Needed: the gear by which a steering reducer turns the drive wheel of a driverless truck through ±90°. 100 a year.

All heights count downward from the shoulder of the reducer's shaft.

- Shaft: 20 mm diameter from 0 to 29, shoulder 25 mm in diameter, 6 mm wide key 25 mm long that stands 2.5 mm out of the shaft, and an M6 thread in the end for a screw with a 30 mm washer.
- Mating ring gear: 90 teeth, module 3, pressure angle 20°, toothed from 3 to 28. Its axis is 162 mm from the shaft's.
- Torque at the ring: 200 N m rated, 500 N m peak, in both directions.
- The gears are greased, but open to dust.
- The pair must never bind.

A centre distance of 162 at module 3 means 108 teeth in all, so the pinion has 18. That is just enough to avoid undercut. The peak of 500 N m at the ring is 100 N m here, or 3.7 kN at the pitch radius of 27. Over 25 mm of mesh, the tooth root sees about 3,700 / (25 × 3) × 2.9 = 143 MPa. Quenched and tempered 42CrMo4 carries that without case hardening, so nothing distorts after hobbing.

The width is 30. It covers the ring with 2 and 3 mm to spare, and stands 1 mm past the shaft's end, so that the washer clamps the gear and not the shaft. The key presses with 10 kN / (2.5 × 25) = 160 MPa. The teeth are thinned by 0.15 mm at the pitch circle for backlash. The bore is reamed, chamfered by 0.5 and broached for the key.

The model, in build123d:

```python
"""Steering pinion. Its lower end lies at z = 0, 30 below the shoulder of the reducer's shaft, and z points up."""

import functools
import math
from build123d import *

SIDES = (-1, 1)
PLAY = 0.05  # off the shaft, in pilots and running fits
CHEEK_T = 15
LEG_X = 190
LEG_GAP = 95
LEG_BAR = 15
AXLE_D = 20
BOGIE_T = 10
BOGIE_GAP = 74
GEAR_W = 25
GEAR_BOSS = 30
MODULE, RING_TEETH, PINION_TEETH, BACKLASH = 3, 90, 18, 0.15
PINION_W, PINION_BORE, SENSOR_PINION_W, SENSOR_BORE = 30, 20, 20, 10
RING_TIP, PINION_TIP, RING_BOSS_D = MODULE * (RING_TEETH + 2), MODULE * (PINION_TEETH + 2), 214
SLEW_BORE = 160
STOP_D = 20
STOP_BORE = 10.5
STOP_H = 25
MAST_HALF = 409
WEB_T = 10.8
GUIDE_H = 36.5
GUIDE_PIN_D = 40
THRUST_PLAY = 0.2
GUIDE_SHIM_T = 1
GUIDE_STEP = WEB_T + THRUST_PLAY + GUIDE_H + GUIDE_SHIM_T  # from the back of a channel to the face that carries its bearings
INNER_HALF = MAST_HALF - GUIDE_STEP
CHAIN_X = 175
CHAIN_W = 20.3
CHAIN_H = 15
SHEAVE_R = 55
SHEAVE_GAP = 31
SHEAVE_PIN = 25
PIN_HEAD = 34
SHEAVE_SEAT = 47
DRAG_X = -85
DRAG_W = 50
DRAG_T = 24
STUB_D, STUB_SPIGOT, STUB_SOCKET, STUB_VENT = 68, 25, 12, 14  # the carriage's bosses for the pins of its guide bearings
FORK_W = 190
CLAD_T = 2
RIB_OUT = FORK_W / 2 - CLAD_T
STUB_H = INNER_HALF - GUIDE_STEP - LEG_X - RIB_OUT
SPACER_D, SPACER_BORE, SPACER_H = 18, 9, 44  # shim rings under the spacers level the lidar; they are left out
UP = (0, 0, 1)
CUT = Mode.SUBTRACT


def polar(r, angle):
    return r * math.cos(math.radians(angle)), r * math.sin(math.radians(angle))


@functools.cache
def revolved(profile):
    return Solid.revolve(Face(Wire.make_polygon([(d / 2, 0, z) for d, z in profile])), 360, Axis.Z)


def turned(*profile, at=Pos(), mode=Mode.ADD):
    """Revolves an outline of (diameter, z)."""
    add(at * revolved(profile), mode=mode)


def block(x0, x1, y0, y1, z0, z1, r=0, mode=Mode.ADD):
    """A box between two corners, its upright edges rounded to r."""
    box = Solid.make_box(x1 - x0, y1 - y0, z1 - z0, Plane((x0, y0, z0)))
    add(box.fillet(r, box.edges().filter_by(Axis.Z)) if r else box, mode=mode)


def gear_outline(teeth):
    """Involute teeth of 20 degrees, the first on +x."""
    pitch_r = MODULE * teeth / 2
    base, root, tip = pitch_r * math.cos(math.radians(20)), pitch_r - 1.25 * MODULE, pitch_r + MODULE

    def half_angle(r):
        involute = lambda radius: math.tan(a := math.acos(min(base / radius, 1))) - a
        return math.degrees((math.pi * MODULE / 2 - BACKLASH) / 2 / pitch_r + involute(pitch_r) - involute(r))

    start = max(base, root)
    with BuildSketch() as wheel:
        edges = []
        for k in range(teeth):
            flank = lambda r, side, turn=360 * k / teeth: polar(r, turn + side * half_angle(r))
            for side in SIDES:
                edges.append(Edge.make_three_point_arc(*(flank(r, side) for r in (start, (start + tip) / 2, tip))))
                if start > root:
                    edges.append(Edge.make_line(flank(root, side), flank(start, side)))
            edges.append(Edge.make_three_point_arc(flank(tip, -1), flank(tip, 0), flank(tip, 1)))
            edges.append(Edge.make_line(flank(root, 1), flank(root, -1, 360 * (k + 1) / teeth)))
        make_face(edges)
    return wheel.sketch


LEG_HALF = LEG_GAP / 2 + LEG_BAR


def pin_profile(d, length, play=PLAY):
    d -= play
    return [(0, 0), (d - 2, 0), (d, 1), (d, length - 1), (d - 2, length), (0, length)]


def stub_profile():
    """A spigot for the rib, and a vented socket for the pin of a combined bearing."""
    spigot, low, floor = STUB_SPIGOT - PLAY, -STUB_SOCKET, STUB_H - STUB_SOCKET
    return [(STUB_VENT + 1, low), (spigot - 2, low), (spigot, low + 1), (spigot, 0), (STUB_D - 2, 0), (STUB_D, 1), (STUB_D, STUB_H - 1), (STUB_D - 2, STUB_H),
            (GUIDE_PIN_D + 2, STUB_H), (GUIDE_PIN_D, STUB_H - 1), (GUIDE_PIN_D, floor), (STUB_VENT, floor), (STUB_VENT, low + 0.5)]


def headed_pin_profile(length):
    d = SHEAVE_PIN - PLAY
    return [(0, -5), (PIN_HEAD - 2, -5), (PIN_HEAD, -4), (PIN_HEAD, 0), (d, 0), (d, length - 1), (d - 2, length), (0, length)]


def grooved_profile(bore, tread, groove, z0, z1):
    rim = 2 * SHEAVE_R + 2
    return [(bore + 1, z0), (rim, z0), (rim, -groove / 2), (tread, -groove / 2), (tread, groove / 2), (rim, groove / 2), (rim, z1),
            (bore + 1, z1), (bore, z1 - 0.5), (bore, z0 + 0.5)]


def sleeve_profile(d, bore, high):
    return [(bore, 0), (d - 1, 0), (d, 0.5), (d, high - 0.5), (d - 1, high), (bore, high)]


def pinion_profile(bore, width):
    return [(bore + 1, 0), (PINION_TIP, 0), (PINION_TIP, width), (bore + 1, width), (bore, width - 0.5), (bore, 0.5)]


CHEEK_IN, CHEEK_OUT = CHAIN_X - SHEAVE_GAP / 2 - CHEEK_T, CHAIN_X + SHEAVE_GAP / 2 + CHEEK_T
PULLEY_HEAD_X = DRAG_X + DRAG_W / 2 + 7
PROFILES = {  # of the turned pieces, as (diameter, z)
    "Roller axle": pin_profile(AXLE_D, BOGIE_GAP + 2 * BOGIE_T),
    "Bogie pin": pin_profile(AXLE_D, 2 * LEG_HALF, 0.04),  # f7
    "Carriage stub": stub_profile(),
    "Sheave pin": headed_pin_profile(CHEEK_OUT - CHEEK_IN + 2),
    "Pulley pin": headed_pin_profile(CHEEK_OUT + PULLEY_HEAD_X + 2),
    "Sheave": grooved_profile(SHEAVE_SEAT - 0.04, 2 * SHEAVE_R - CHAIN_H - 0.4, CHAIN_W + 2, -14.5, 14.5),
    "Cable pulley": grooved_profile(SHEAVE_PIN + 0.2, 2 * SHEAVE_R - DRAG_T - 0.4, DRAG_W + 2, -CHEEK_IN - DRAG_X + 0.5, DRAG_W / 2 + 6.5),
    "Levelling spacer": sleeve_profile(SPACER_D, SPACER_BORE, SPACER_H),
    "Stop post": sleeve_profile(STOP_D, STOP_BORE, STOP_H),
    "Ring gear": [(SLEW_BORE + 2, 0), (RING_TIP, 0), (RING_TIP, GEAR_W), (RING_BOSS_D, GEAR_W), (RING_BOSS_D, GEAR_BOSS), (SLEW_BORE + 2, GEAR_BOSS),
                  (SLEW_BORE, GEAR_BOSS - 1), (SLEW_BORE, 1)],
    "Steering pinion": pinion_profile(PINION_BORE, PINION_W),
    "Sensor pinion": pinion_profile(SENSOR_BORE, SENSOR_PINION_W),
}
KEYWAYS = {"Steering pinion": (6, 12.8), "Sensor pinion": (3, 6.4)}  # DIN 6885: width, and reach from the axis
name = "Steering pinion"
width = PINION_W

key, reach = KEYWAYS[name]
with BuildPart() as part:
    extrude(gear_outline(PINION_TEETH), width, UP)
    turned((0, 0), PROFILES[name][0], *PROFILES[name][:-4:-1], (0, width), mode=CUT)
    block(0, reach, -key / 2, key / 2, 0, width, mode=CUT)

result = part.part
```
